On a balance scale the beam carries an upright needle. This part is the fixed mark that it is read against, and it also keeps the beam from jumping out of its bearings, which are 3 mm deep.

Datum: the bridge's flat deck under the pivot; x along the beam, y to the front, z up.

- Two M4 threads in the deck at x ±11.5, y 22.
- The beam pivots at z 21 and swings 4.4° each way. Its cross bar runs front to back, 11 mm wide at z 6 and 9 mm at its top, z 28.5. A round hub reaches y 8.5; the side bars begin at y 30.
- The beam's two knife edges run along y and lie in the bearings, from y 36 to 46 in front and as far behind.
- The needle stands at x 0, y 0; its tip is at z 155.5 and 1.9 mm thick.
- The beam is already in place, so the part goes in from the side.
- Load: 30 N upward, if the scale is lifted by its beam.
- Ornamental, wiped damp; 2,000 a year.

One casting does both jobs: a hooked foot round the cross bar, and an upright that ends in a spike. It is cast iron, sand cast on its flat back, with its slots and ring drafted toward the front; then painted.

The hook is open to one side, so it slides over the bar. Its throat is milled 0.8 mm above the bar, at z = 29.3. That stays clear by 0.5 mm at full swing, and stops a beam that rises level long before it leaves a 3 mm bearing. But the only hook is in front of the middle: when the scale is lifted by its beam, the frame tips back about the front knife's outer end, and the rear knife's end rises 0.8 × 92 / 35.5 = 2.1 mm, which keeps it in its bearing. A gap of 1.2 mm would let it rise 3.1 mm, and out. With 30 N on the bar's far edge, the hook's column, about 6 × 7 mm, sees 30 × 17 / 42 = 12 MPa.

The back stands at y = 10.5, 2 mm clear of the hub. The sole is 4 mm thick and takes the two screws in front of the hook.

The spike ends at z = 159.5. Where the needle's tip stands it is about 2.2 mm wide, so at balance it just hides the tip. It is cast with stock and milled to its point.

The model, in FreeCAD:

```python
"""Indicator. z = 0 is the deck; y = 0 is the part's flat back, 10.5 mm in front of the pivot's middle, and its front looks toward -y."""

import math

import FreeCAD as App
import Part
from FreeCAD import Vector

EDGE_Z = 84  # centre edge above the counter
STOCK = 2  # castings: machining stock
FIXING_M = 4
CLEAR = {2.5: 2.9, 4: 4.5, 5: 5.5}
BRIDGE_Z = 53.5
DECK_TOP = 9.5
CROSS_TOP = 7.5
INDICATOR_T = 5
HOOK_T = 7
RING_Z, RING_D, RING_BORE, RING_T = 126, 23, 15.4, 5.5
SPIKE, SPIKE_ROOT = [(2.4, 137.3), (1, 157), (0.3, 159.5)], 2.2
FLANK = [(9.2, 31), (11.3, 52), (4.5, 117.5)]
UPPER_SLOT = [(4.7, 77.5), (2.2, 111.5)]
LOWER_SLOT = [(5, 34), (7.4, 52), (6.6, 64.5)]
HOOK_Z, HOOK_R, THROAT_X, THROAT_R, HOOK_GAP = 21, 15.5, 9, 5, 0.8  # the gap keeps the rear knife in its bearing when the frame tips
SOLE_W, SOLE_T, SOLE_L, SOLE_SCREW = 33, 4, 16.5, (11.5, 11.5)
THROAT_Z = EDGE_Z + CROSS_TOP + HOOK_GAP - BRIDGE_Z - DECK_TOP

RIGHT, UP, DOWN = Vector(1, 0, 0), Vector(0, 0, 1), Vector(0, 0, -1)


def drafted(profile, start, end, angle=3):
    """Solid from y = start to y = end that narrows with draft; profile(inset) gives its outline."""
    wide = profile(0)
    wide.translate(Vector(0, start, 0))
    narrow = profile(abs(end - start) * math.tan(math.radians(angle)))
    narrow.translate(Vector(0, end, 0))
    return Part.makeLoft([wide, narrow], True, True)


def round_front(solid, y, radius):
    """Rounds the curved edges of the front at y, and the straight ones that run on from them."""
    edges = [
        e
        for e in solid.Edges
        if isinstance(e.Curve, Part.Circle) and abs(e.CenterOfMass.y - y) < 1e-6
    ]
    return solid.makeFillet(radius, edges)


def both_sides(half):
    """The whole outline, from the points of its right half."""
    return half + [(-x, z) for x, z in reversed(half) if x]


def polygon(points):
    """Closed wire through (x, z) points."""
    return Part.makePolygon([Vector(x, 0, z) for x, z in points + points[:1]])


def arc(centre, radius, start, end):
    """Three points of an arc between two unit directions from its centre."""
    middle = (start + end).normalize()
    return [centre + d * radius for d in (start, middle, end)]


def mirrored(points):
    """The points on the other side of x = 0, in reverse."""
    return [Vector(-p.x, 0, p.z) for p in reversed(points)]


def outline(*parts):
    """Closed wire of arcs (three points) and corners (one point), joined by straight lines."""
    edges = []
    for part, following in zip(parts, parts[1:] + parts[:1]):
        if len(part) == 3:
            edges.append(Part.Arc(*part).toShape())
        if not part[-1].isEqual(following[0], 1e-6):
            edges.append(Part.makeLine(part[-1], following[0]))
    return Part.Wire(edges)


def barrel(flank, inset, arched=False):
    """Outline between two bowed flanks, with a flat top or an arch tangent to them."""
    points = [Vector(x, 0, z) for x, z in flank]
    bow = Part.Circle(*points)
    start = (points[0] - bow.Center).normalize()
    end = (points[2] - bow.Center).normalize()
    right = arc(bow.Center, bow.Radius - inset, start, end)
    parts = [right]
    if arched:
        radius = right[2].x / end.x
        parts.append(
            arc(right[2] - end * radius, radius, end, Vector(-end.x, 0, end.z))
        )
    return outline(*parts, mirrored(right))


def upright_profile(inset):
    return barrel(FLANK, inset)


def upper_slot_profile(inset):
    (x0, z0), (x1, z1) = UPPER_SLOT
    side = Vector(z1 - z0, 0, x0 - x1).normalize()

    def corner(x, z, radius, flat):
        centre = Vector(x, 0, z) - (flat + side) * (radius / (1 + flat.dot(side)))
        return arc(centre, radius - inset, flat, side)

    bottom = corner(x0, z0, 4, DOWN)
    top = corner(x1, z1, 2, UP)[::-1]
    return outline(bottom, top, mirrored(top), mirrored(bottom))


def lower_slot_profile(inset):
    return barrel(LOWER_SLOT, inset, arched=True)


def spike_profile(inset):
    x = SPIKE[0][0] + STOCK - inset
    return polygon(both_sides([(x, RING_Z + inset), (x, SPIKE[-1][1] + STOCK - inset)]))


def hook_profile(inset):
    x, z = THROAT_X - STOCK, THROAT_Z - STOCK
    tip_r = 2.4
    middle = Vector(0, 0, HOOK_Z)
    tip_z = z + tip_r
    tip = Vector(-math.sqrt((HOOK_R - tip_r) ** 2 - (tip_z - HOOK_Z) ** 2), 0, tip_z)
    outward = (tip - middle).normalize()
    return outline(
        [Vector(x + inset, 0, inset)],
        [Vector(HOOK_R - inset, 0, inset)],
        arc(middle, HOOK_R - inset, RIGHT, outward),
        arc(tip, tip_r - inset, outward, DOWN),
        arc(Vector(x - THROAT_R, 0, z - THROAT_R), THROAT_R + inset, UP, RIGHT),
    )


def sole_profile(inset):
    x = SOLE_W / 2 - inset
    return polygon(both_sides([(x, inset - STOCK), (x, SOLE_T + STOCK - inset)]))


def indicator_casting():
    """The indicator as cast: flat back on y = 0."""
    # upright with its two slots
    upright = drafted(upright_profile, 0, -INDICATOR_T)
    casting = round_front(upright, -INDICATOR_T, 0.8)
    casting = casting.cut(drafted(upper_slot_profile, -INDICATOR_T, 0))
    casting = casting.cut(drafted(lower_slot_profile, -INDICATOR_T, 0))

    # stock of the spike, and the ring
    spike = drafted(spike_profile, 0, -INDICATOR_T)
    draft = RING_T * math.tan(math.radians(3))
    ring = Part.makeCone(
        RING_D / 2, RING_D / 2 - draft, RING_T, Vector(0, 0, RING_Z), Vector(0, -1, 0)
    )
    bore = Part.makeCone(
        RING_BORE / 2,
        RING_BORE / 2 - draft,
        RING_T,
        Vector(0, -RING_T, RING_Z),
        Vector(0, 1, 0),
    )
    casting = casting.fuse(spike).fuse(round_front(ring, -RING_T, 1)).cut(bore)

    # hook round the beam's cross bar, and the sole
    hook = round_front(drafted(hook_profile, 0, -HOOK_T), -HOOK_T, 1)
    sole = drafted(sole_profile, 0, -SOLE_L, angle=2)
    return casting.fuse(hook).fuse(sole).removeSplitter()


# the underside of the sole
below = Part.makeBox(
    2 * SOLE_W, 2 * SOLE_W, 2 * STOCK, Vector(-SOLE_W, -SOLE_W, -2 * STOCK)
)
indicator = indicator_casting().cut(below)

# the spike
waste_outline = polygon(
    both_sides([(RING_D, SPIKE[-1][1] + RING_D), (RING_D, SPIKE[0][1]), *SPIKE])
)
waste = Part.Face(waste_outline).extrude(Vector(0, -RING_T, 0))
roots = [
    e
    for e in waste.Edges
    if e.BoundBox.YLength > 1
    and abs(e.CenterOfMass.x) < RING_D / 2
    and abs(e.CenterOfMass.z - SPIKE[0][1]) < 1
]
indicator = indicator.cut(waste.makeFillet(SPIKE_ROOT, roots))

# the throat, which keeps the beam from jumping off its bearings
throat = Part.makeBox(
    3 * HOOK_R,
    SOLE_L,
    THROAT_Z - SOLE_T,
    Vector(THROAT_X - 3 * HOOK_R, -SOLE_L, SOLE_T),
)
throat = throat.makeFillet(
    THROAT_R, [e for e in throat.Edges if e.BoundBox.YLength > 1]
)
indicator = indicator.cut(throat)

# seats and holes of the screws
seats = Part.makeBox(
    2 * SOLE_W, SOLE_L, SOLE_T, Vector(-SOLE_W, -HOOK_T - 0.5 - SOLE_L, SOLE_T)
)
indicator = indicator.cut(seats)
for x in (-SOLE_SCREW[0], SOLE_SCREW[0]):
    hole = Part.makeCylinder(
        CLEAR[FIXING_M] / 2, 2 * SOLE_T, Vector(x, -SOLE_SCREW[1], -SOLE_T)
    )
    indicator = indicator.cut(hole)

result = indicator.removeSplitter()
Part.show(result)
```
